An operator lifts all the needles of a wafer probe station by swinging a lever through 90° under its base, and this rod joins the lever's grip to its hub. The rod's seat lies at the bottom of a 15 mm bore in the hub, with an M10 thread 17 mm deep behind it; measured outward from that seat, the hub's rim ends at up to 13 mm, and the grip begins at 34 mm, with a flat end face 20 mm across, an M10 thread 19 mm deep and a length of 84 mm. The hand pushes sideways with at most 50 N at the middle of the grip, the base's underside lies 14.5 mm above the rod's axis, the room is clean and dry, and 60 rods a year are needed.

Both neighbours have M10 threads, so the rod carries a stud at each end: 14 mm long for the hub and 16 mm for the grip, each shorter than its thread is deep, so that the shoulders seat first.

The hub's bore allows only 15 mm. The rod therefore starts with a neck 14 mm across and 14 mm long, which brings it past the hub's rim. A short cone then widens it to 20 mm, the size of the grip's end face.

The weakest section is the 7.9 mm relief beside the hub's shoulder. With 50 N at the middle of the grip it sees 50 N x 78.5 mm / 48 mm³ = 81 MPa, even if the shoulder takes none of the bending. Stainless 303 stands that, and it needs no coating where fingers touch it. Every surface is round about one axis, so the rod is turned from bar.

CAD program (CadQuery, mm):

```python
"""Lever rod."""

import cadquery as cq

METRIC = {2: (0.4, 2.4, 3.8, 4.3, 1.5), 3: (0.5, 3.4, 5.5, 6.2, 2.5), 4: (0.7, 4.5, 7, 8, 3), 5: (0.8, 5.5, 8.5, 9.5, 4),
          6: (1, 6.6, 10, 11, 5), 8: (1.25, 9, 13, 14.5, 6), 10: (1.5, 11, 16, 18, 8), 12: (1.75, 13.5, 18, 20, 10)}
RELIEF = {0.35: 1.3, 0.7: 1.3, 0.706: 1.3, 0.794: 1.3, 0.8: 1.5, 1: 1.5, 1.25: 2, 1.5: 2.5, 1.75: 3}  # pitch: width of the groove that a thread ends in
LEVER_NECK = 34
LEVER_STUDS = (14, 16)


def turned(profile):
    """Revolves an outline of (diameter, z) about z."""
    return (
        cq.Workplane("XZ")
        .polyline([(d / 2, z) for d, z in profile])
        .close()
        .revolve(360, (0, 0, 0), (0, 1, 0))
    )


def stud(m, shoulder, tip):
    """Outline of an outside thread, from the relief at its shoulder to the chamfer at its tip."""
    pitch, way = METRIC[m][0], 1 if tip > shoulder else -1
    root, relief = round(m - 1.4 * pitch, 1), shoulder + way * RELIEF[pitch]
    return [(root, shoulder), (root, relief), (m, relief), (m, tip - way * (m - root) / 2), (root, tip)]


start, end = -LEVER_STUDS[0], LEVER_NECK + LEVER_STUDS[1]
result = turned([(0, start), *stud(10, 0, start)[::-1], (14, 0), (14, 14), (20, 17), (20, LEVER_NECK), *stud(10, LEVER_NECK, end), (0, end)])
```
